This arm carries one motor of a racing quadcopter. Measure everything from the motor axis.

Inboard, the arm lies flat on a plate and is clamped by two M3 bolts on its centreline, at 61.3 and 70.6 mm. Their nuts have 7.5 mm flanges. The plate's support starts at 57.1 mm. Beyond the inner bolt, stay within 6 mm of its centre, because a board post stands close by.

The motor is 28 mm across and sits on top. Its M3 screws come from below, on 16 x 16 or 16 x 19 mm, at 45 degrees to the arm, and its shaft clip needs a 7 mm clear hole. Three motor wires, 5.5 mm wide side by side, run along the top.

The motor lifts with 14 N; provide a strength factor of 2. When the craft strikes the ground edge-on, the arm should touch before the motor does. Make it flat, light and cheap enough to be a spare part. 12,000 a year.

Bending at the outer bolt sets the section: 14 N x 61.3 mm = 858 N mm. I choose 4 mm phenolic laminate, routed with its stronger direction along the shank. It costs little as a spare, though it bends nearly 3 mm at full thrust.

The shank is 8 mm wide, enough for the wires, and from 44 mm inboard of the motor it flares to nearly 12 mm at the bolt. Less the 3.2 mm hole, 8.4 mm is left, and the stress is 38 MPa against about 130 MPa. The root ends in a 4.5 mm radius round the inner bolt.

Four radial slots, 3.2 mm wide, take both motor patterns. The two inboard ones sit in short lobes. The outer two sit in tapered prongs that reach 19.6 mm from the axis, so a line across their tips passes 14.9 mm out, just beyond the motor's 14 mm radius. Radii of 3 to 4.5 mm ease the inner corners round the pad.

CAD program (CadQuery, mm):

```python
"""Arm. The motor axis is the origin, and the root lies toward -x."""

import math
import cadquery as cq

OVERHANG = 61.3  # motor axis to outer bolt
BOLT_PITCH = 9.3
M3_CLEAR = 3.2
SIDES = (1, -1)
ARM_T = 4
SHANK_W = 8
FLARE_FROM = 44  # from the motor axis
FLARE_W = 12  # at the outer bolt
FLARE_R = 12
ROOT_R = 4.5
SHAFT_HOLE_D = 7
SLOT_ANGLE = 45
MOTOR_PATTERN = (16, 19)  # M3 holes of 22xx motors: 16 x 16 and 16 x 19
LOBE_R = 4.2
PRONG_AT = 16  # centre of the prong's round tip
PRONG_R = 3.6
PRONG_ROOT_W = 11.4  # at the motor axis
NECK_R = 4  # shank to lobe
WAIST_R = 4.5  # lobe to prong
CROTCH_R = 3  # between the prongs


def polar(radius, degrees):
    return radius * math.cos(math.radians(degrees)), radius * math.sin(math.radians(degrees))


def nearest(body, *points):
    """The upright edges nearest to the points."""
    upright = body.edges("|Z")
    return body.newObject([upright.edges(cq.selectors.NearestToPointSelector((x, y, ARM_T / 2))).val() for x, y in points])


def both_ways(x, y):
    return (x, y), (x, -y)


def prong():
    """A tapered finger along x with a round tip."""
    taper = math.degrees(math.atan2(PRONG_ROOT_W / 2, PRONG_AT) - math.asin(PRONG_R / math.hypot(PRONG_ROOT_W / 2, PRONG_AT)))
    x, y = polar(PRONG_R, 90 - taper)
    return (
        cq.Workplane("XY")
        .moveTo(PRONG_AT + x, y)
        .lineTo(0, PRONG_ROOT_W / 2)
        .lineTo(0, -PRONG_ROOT_W / 2)
        .lineTo(PRONG_AT + x, -y)
        .threePointArc((PRONG_AT + PRONG_R, 0), (PRONG_AT + x, y))
        .close()
        .extrude(ARM_T)
    )


inner_bolt = -OVERHANG - BOLT_PITCH
slot_in, slot_out = (size / 2 for size in MOTOR_PATTERN)

arm = (
    cq.Workplane("XY")
    .moveTo(0, SHANK_W / 2)
    .lineTo(-FLARE_FROM, SHANK_W / 2)
    .lineTo(-OVERHANG, FLARE_W / 2)
    .lineTo(inner_bolt + BOLT_PITCH / 3, ROOT_R)
    .lineTo(inner_bolt, ROOT_R)
    .threePointArc((inner_bolt - ROOT_R, 0), (inner_bolt, -ROOT_R))
    .lineTo(inner_bolt + BOLT_PITCH / 3, -ROOT_R)
    .lineTo(-OVERHANG, -FLARE_W / 2)
    .lineTo(-FLARE_FROM, -SHANK_W / 2)
    .lineTo(0, -SHANK_W / 2)
    .close()
    .extrude(ARM_T)
)
arm = nearest(arm, *both_ways(-FLARE_FROM, SHANK_W / 2), *both_ways(-OVERHANG, FLARE_W / 2)).fillet(FLARE_R)
arm = nearest(arm, *both_ways(inner_bolt + BOLT_PITCH / 3, ROOT_R)).fillet(FLARE_R)

lobe = cq.Workplane("XY").moveTo(slot_out / 2, 0).slot2D(slot_out + 2 * LOBE_R, 2 * LOBE_R).extrude(ARM_T)
for side in SIDES:
    arm = arm.union(lobe.rotate((0, 0, 0), (0, 0, 1), side * (180 - SLOT_ANGLE)))
    arm = arm.union(prong().rotate((0, 0, 0), (0, 0, 1), side * SLOT_ANGLE))
arm = nearest(arm, *both_ways(-slot_out, SHANK_W / 2)).fillet(NECK_R)
arm = nearest(arm, *both_ways(0, SHANK_W)).fillet(WAIST_R)
arm = nearest(arm, (slot_in, 0)).fillet(CROTCH_R)

arm = (
    arm.faces(">Z")
    .workplane(origin=(0, 0, 0))
    .circle(SHAFT_HOLE_D / 2)
    .polarArray((slot_in + slot_out) / 2, SLOT_ANGLE, 360, 4)
    .slot2D(slot_out - slot_in + M3_CLEAR, M3_CLEAR)
    .pushPoints([(-OVERHANG, 0), (inner_bolt, 0)])
    .circle(M3_CLEAR / 2)
    .cutThruAll()
)

result = arm
```
